On the 16 mm camshaft of a spring-closed circuit breaker, a flat 3 mm steel cam keeps the handle out while the springs are charged, and this part must hold that cam square and fast on the shaft. Measured along the shaft from the face of the closing cam, the flat cam lies from 10.5 to 13.5 mm and a pinion begins at 13.8 mm; the flat cam's smallest outside diameter is 40 mm. If someone pushes the handle home by force, up to 45 Nm tries to turn the flat cam on the shaft, and 2,000 breakers a year need one each.

Three millimetres of plate cannot stay square on a shaft, so the plate gets a collar. I turn it 30 mm in diameter and 13 mm long, which uses the 13.8 mm between the neighbours and leaves play at both ends. The flat cam fits over one end, flush with it, and is welded to the barrel by a 2 mm fillet on the side away from the pinion; a bead on the flush face would rub on the pinion, only 0.3 mm away. Welding rules out free-cutting steel, so I take S355. Zinc plating comes after the weld.

A 4 mm cross pin locks the collar to the shaft. At 45 Nm, each of its two shear faces carries 45 / 0.016 = 2.8 kN, or 224 MPa, about half of what such a pin bears. The 7 mm wall gives the pin enough bearing length. Its hole lies 5 mm from the free end, midway along the barrel that the flat cam leaves free.

The part in OpenSCAD (millimetres):

```openscad
// Snail hub: the collar that carries the flat cam, or snail.
// z runs along the shaft toward the pinion; the closing cam's face is at z = -7.5.

$fn = 96;

LINK_T = 3;
CAMSHAFT_D = 16;
SNAIL_X = 3;
SNAIL_HUB = [30, 13];  // diameter, length
SNAIL_PIN_X = -2;
SNAIL_PIN_D = 4;

// Turns a ring about z from start, with a lead-in at both ends.
module turned(size, start = 0, bore = 0, lead = 0.4) {
    r = size[0] / 2;
    end = start + size[1];
    rotate_extrude()
        polygon([
            [bore / 2, start],
            [r - lead, start],
            [r, start + lead],
            [r, end - lead],
            [r - lead, end],
            [bore / 2, end]
        ]);
}

// Holes for cross pins, through the z axis.
module cross_holes(heights, diameter, angle = 0) {
    for (z = heights)
        rotate([0, 0, angle])
            translate([0, 0, z])
                rotate([0, 90, 0])
                    cylinder(d = diameter, h = 120, center = true);
}

difference() {
    turned(SNAIL_HUB, start = SNAIL_X + LINK_T - SNAIL_HUB[1], bore = CAMSHAFT_D);
    cross_holes([SNAIL_PIN_X], SNAIL_PIN_D);
}
```
